In the differential of a 10 t cart, two small bevel gears turn on a common axle, which the cage drives. That axle is wanted. The datum is the cage's centre.

- The cage is split through the axle's own middle plane. Its 24 mm cross bore runs from a radius of 55 mm to the outside at about 70 mm.
- A ring gear with a 140 mm bore fits over the cage and covers both ends of the cross bore.
- The bevel gears have 24 mm bores, from 31 to 55 mm out.
- Peak torque on the cage is 4070 N m, at starts.
- The gears turn on it slowly, only in curves, under load and in splashed gear oil.
- 40 a year are needed, and it must not work loose.

Slow sliding under high pressure asks for a hard skin, and starting jolts ask for a tough core. The pin is turned from 16MnCr5, case hardened and ground.

Its diameter is 23.95 mm, which gives the gears 0.05 mm of running play. At peak torque the cage pushes each end with about 33 kN, some 73 MPa of shear where the pin leaves the cage. Bending under the gears is higher, about 370 MPa with the pressures taken as even.

No screw or groove holds it, so nothing weakens it. The ring gear's bore shuts it in. The length of 137 mm uses nearly the whole bore. With 1 mm chamfers, the rims of the flat ends still clear the round bore by 0.6 mm.

The model, in build123d:

```python
"""Cross pin."""

from build123d import *

RUN = 0.05
RING_BORE = 140
CROSS_PIN_D = 24


def section(*corners, edge=0):
    """Half section of a round piece from (diameter, z) corners, anticlockwise; edge chamfers its square outer corners."""
    points, outline = [Vector(d / 2, z) for d, z in corners], []
    for before, point, after in zip(points[-1:] + points, points, points[1:] + points[:1]):
        come, go = point - before, after - point
        if edge and point.X > 0 and come.normalized().cross(go.normalized()).Z > 0.999:
            size = min(edge, 0.4 * come.length, 0.4 * go.length)
            outline += [point - come.normalized() * size, point + go.normalized() * size]
        else:
            outline.append(point)
    with BuildSketch(Plane.XZ) as half:
        Polygon(*outline, align=None)
    return half.sketch


half = RING_BORE / 2 - 1.5  # the ring gear's bore shuts it in, 0.6 clear of the rims of its ends
with BuildPart() as pin:
    revolve(section((0, -half), (CROSS_PIN_D - RUN, -half), (CROSS_PIN_D - RUN, half), (0, half), edge=1), Axis.Z)

result = pin.part
```
